A loudspeaker sits behind the left cover of a serving robot, above and outside the drive wheel. It needs a holder that hangs from the deck.

Datum: the speaker's centre, on the outer face of its flange; x forward, y outward, z up, in mm.
- Speaker: 40 × 40 flange, 3 thick, with four M3 clearance holes on a 32 square; 12 deep overall, flange included. Its 33 cone faces outward, and it is screwed on from inside.
- Deck underside: z = 64. M4 threads at x = 35 and 51, y = −15.
- Straight above the speaker, from x = −23 to 23, the deck is taken by screw heads and a cable.
- Cover: inner radius 240 about a vertical axis at x = 35, y = −229.
- Tyre: outer face at y = −16.5, top at z = 5 when raised.
- It must not buzz.
- 3,000 a year.

The fixing points lie forward of the speaker, so the holder has to step sideways as it rises. I cut that outline by laser from 3 mm DC01 and bend only the foot, so one piece does it.

The lower part is a 44 mm square plate with a 34 mm hole for the cone and four M3 threads. From there an arm slants forward and up, and reaches the deck between x = 27 and 59, clear of the screws and cable. The foot turns inward over the tyre, where there is height to spare.

The plate lies outside the speaker's flange. The speaker's body then stays 4.5 mm from the tyre, and the plate's rear corner still clears the curved cover by 1 mm. That holds only while the bracket hangs square: its 4.5 mm holes, 16 mm apart, leave the M4 screws enough play to let that corner, 65 mm behind them, swing out by 2 mm and buzz on the cover. So the plate's rear edge must be pressed toward the wheel while the M4 screws are tightened; at least 2.5 mm then remain between speaker and tyre. A thickness of 3 mm gives the M3 screws six turns of thread, and a stiff arm against buzzing. Zinc plating finishes it.

The model, in CadQuery:

```python
"""Speaker bracket left."""

import cadquery as cq

FAR = 300  # beyond the robot's plan
CLEAR = {3: 3.4, 4: 4.5, 5: 5.5, 6: 6.6, 8: 9}  # clearance holes, ISO 273 medium
BRACKET_T = 3
BRACKET_R = 3
DECK_Z = 240
SPEAKER_AT, SPEAKER_PITCH = (-35, 229, 176), 32

TOP = DECK_Z - SPEAKER_AT[2]


def make_speaker_bracket_left():
    # folded sheet
    sheet = (
        cq.Workplane("YZ")
        .polyline([
            (-24, TOP),
            (BRACKET_T, TOP),
            (BRACKET_T, -22),
            (0, -22),
            (0, TOP - BRACKET_T),
            (-24, TOP - BRACKET_T),
        ])
        .close()
        .extrude(FAR, both=True)
    )
    sheet = sheet.edges("|X").edges(cq.selectors.NearestToPointSelector((0, 0, TOP - BRACKET_T))).fillet(BRACKET_R)
    sheet = sheet.edges("|X").edges(cq.selectors.NearestToPointSelector((0, BRACKET_T, TOP))).fillet(BRACKET_R + BRACKET_T)

    # side view
    outline = (
        cq.Workplane("XZ")
        .polyline([(-22, -22), (22, -22), (59, 30), (59, 70), (27, 70), (27, 22), (-22, 22)])
        .close()
        .extrude(FAR, both=True)
    )
    outline = outline.edges("|Y").edges(cq.selectors.BoxSelector((20, -1, -25), (62, 1, 35))).fillet(8)
    outline = outline.edges("|Y").edges("<X").fillet(3)

    return (
        sheet.intersect(outline)
        # speaker and its screws
        .copyWorkplane(cq.Workplane("XZ", origin=(0, -1, 0)))
        .pushPoints([(0, 0)])
        .hole(34)
        .copyWorkplane(cq.Workplane("XZ", origin=(0, -1, 0)))
        .rarray(SPEAKER_PITCH, SPEAKER_PITCH, 2, 2)
        .hole(3)
        # bracket screws
        .copyWorkplane(cq.Workplane("XY", origin=(0, 0, TOP + 1)))
        .pushPoints([(35, -15), (51, -15)])
        .hole(CLEAR[4])
    )


result = make_speaker_bracket_left()
```
